- Drives a rubber track with steel links on a slope mower.
- Track: 60 mm pitch, measured at its cords. Its inner rib lies 12 inside the cords. The drive pockets are 14 wide, about 40 long at the rib and 24 at their outer end, 9.5 outside the cords.
- Hub: a 45 mm pilot, and a flange 92 across with four M8 threads on a 68 circle.
- Duty: 80 N m peak at the shaft, which must give at least 900 N of pull. At 94 rpm the track must run at 0.8 m/s or more.
- Sand and mud get between tooth and link all the time.
- The depot changes it as a wearing part.
- 2,000 a year.

Pull and speed fix the number of teeth. Nine give a cord radius of 86 mm: 80 / 0.086 = 930 N, and 0.85 m/s at 94 rpm. Eight would run at 0.75 m/s, and ten would pull only about 840 N.

The root circle follows from the rib, 12 mm inside the cords, so it is 148 mm across. The tips are at 188, which stops 1.5 mm short of the pocket's end. Teeth taper to 9 mm, so they enter and leave the pockets freely.

The plate is 12 mm thick, 1 mm clear on each side of the pocket. Even with the whole load on one tip, root bending stays under 20 MPa. Wear decides the material: 42CrMo4, laser-cut and hardened to face steel links in grit.

The bore is 45.3 for the pilot, with four 9 mm holes, so the sprocket can be changed without replacing the hub. Four curved windows take out about 0.4 kg.

The part in CadQuery (millimetres):

```python
"""Sprocket."""

import math
import cadquery as cq

M8_HOLE = 9
SPROCKET_TEETH, SPROCKET_ROOT, SPROCKET_TIP, SPROCKET_T = 9, 148, 188, 12
SPROCKET_PCD, SPROCKET_PILOT = 68, 45
DRIVE_FLANGE_D = 92


def polar(radius, angle):
    return radius * math.cos(math.radians(angle)), radius * math.sin(math.radians(angle))


SPROCKET_BOLTS = [polar(SPROCKET_PCD / 2, 45 + 90 * k) for k in range(4)]

root, tip = SPROCKET_ROOT / 2, SPROCKET_TIP / 2
middle = (DRIVE_FLANGE_D + 16) / 2
inner, outer = middle - 18 / 2, middle + 18 / 2
window = (
    cq.Workplane("XY")
    .moveTo(*polar(outer, -24))
    .threePointArc((outer, 0), polar(outer, 24))
    .tangentArcPoint(polar(inner, 24), relative=False)
    .threePointArc((inner, 0), polar(inner, -24))
    .tangentArcPoint(polar(outer, -24), relative=False)
    .close()
    .extrude(SPROCKET_T)
)

tooth = (
    cq.Workplane("XY")
    .polyline([(root - 4, -12.5), (tip, -4.5), (tip, 4.5), (root - 4, 12.5)])
    .close()
    .extrude(SPROCKET_T)
    .edges("|Z and >X")
    .fillet(3)
)

sprocket = cq.Workplane("XY").circle(root).extrude(SPROCKET_T)
for k in range(SPROCKET_TEETH):
    sprocket = sprocket.union(tooth.rotate((0, 0, 0), (0, 0, 1), k * 360 / SPROCKET_TEETH))

# round the tooth roots, then turn the first tooth to +Y
sprocket = (
    sprocket.edges("|Z")
    .filter(lambda e: abs(math.hypot(e.Center().x, e.Center().y) - root) < 0.01)
    .fillet(6)
    .rotate((0, 0, 0), (0, 0, 1), 90)
)

sprocket = sprocket.cut(cq.Workplane("XY").circle(SPROCKET_PILOT / 2 + 0.15).extrude(SPROCKET_T))
sprocket = sprocket.cut(
    cq.Workplane("XY").pushPoints(SPROCKET_BOLTS).circle(M8_HOLE / 2).extrude(SPROCKET_T)
)
for k in range(4):
    sprocket = sprocket.cut(window.rotate((0, 0, 0), (0, 0, 1), 90 * k))

result = sprocket
```
